A worm reducer rides on the shaft that it drives, and that shaft already has a bearing at each end. The reducer must therefore be free to follow the shaft, yet not turn with it. This piece lies between the reducer's foot and its mounting plate.

- The foot is 56 mm across, along the shaft, and 80 mm high. It lies 40 mm from the shaft's axis.
- Four M6 screws at ±22 mm across and ±27 mm up and down run in sleeves of 8 mm outside diameter and 7.62 mm length. The sleeves float in 9 mm holes in the plate, which is 2.66 mm thick.
- The reaction torque about the shaft is 13.2 N m, and 25 N m at peak, either way.
- Some gear oil may reach it.
- Yearly need: 30.

Bolting the reducer down hard would make a third fixed support on one shaft, and any misalignment would bend the shaft at every turn. A rubber pad gives way to that, and still takes the torque by being squeezed at its top or bottom edge. NBR stands the gear oil.

The sleeves leave 7.62 − 2.66 = 4.96 mm between foot and plate. A full 5 mm pad fills this with a trace of squeeze, so the reducer doesn't rattle and the screws clamp only their sleeves. That trace is just 0.04 mm, though, and rubber sheet sold as 5 mm can be some 0.4 mm thinner, which would leave the reducer loose. Measure the sheet before cutting, and take one that is 5.0 to 5.3 mm thick.

It is 62 × 76 mm. Height matters most against the torque: even 25 N m press the edges with only about 1 MPa. The middle does little, so a 26 × 56 mm window takes it out. Four 9 mm holes clear the sleeves by half a millimetre all round. The pad is laser-cut from sheet and glued to the plate.

The part in FreeCAD (millimetres):

```python
"""Reducer pad."""

import FreeCAD as App
import Part
from FreeCAD import Vector

Z = Vector(0, 0, 1)
CLEAR = {3: 3.4, 4: 4.5, 5: 5.5, 6: 6.6, 8: 9}
REDUCER_PAD = 5
REDUCER_SCREWS = [(x, z) for x in (-22, 22) for z in (-27, 27)]


def oblong(x0, y0, x1, y1, r):
    """A rectangular face with rounded corners."""
    corners = [(x0 + r, y0 + r, 180), (x1 - r, y0 + r, 270), (x1 - r, y1 - r, 0), (x0 + r, y1 - r, 90)]
    arcs = [Part.makeCircle(r, Vector(x, y, 0), Z, angle, angle + 90) for x, y, angle in corners]
    edges = []
    for arc, following in zip(arcs, arcs[1:] + arcs[:1]):
        edges += [arc, Part.makeLine(arc.Vertexes[-1].Point, following.Vertexes[0].Point)]
    return Part.Face(Part.Wire(edges))


def blank(outline, holes=(), windows=()):
    """A flat blank with round holes (x, y, d) and windows."""
    flat = outline
    for x, y, d in holes:
        flat = flat.cut(Part.Face(Part.Wire(Part.makeCircle(d / 2, Vector(x, y, 0)))))
    for window in windows:
        flat = flat.cut(window)
    return flat.Faces[0]


def plate(flat, thickness):
    return flat.extrude(Z * thickness)


def reducer_pad_flat():
    """The reducer rides on the drum shaft. Its screws clamp sleeves that float in the plate, and this pad takes its torque."""
    return blank(oblong(-31, -38, 31, 38, 4), [(*p, CLEAR[8]) for p in REDUCER_SCREWS], [oblong(-13, -28, 13, 28, 5)]), REDUCER_PAD


result = plate(*reducer_pad_flat())
Part.show(result)
```
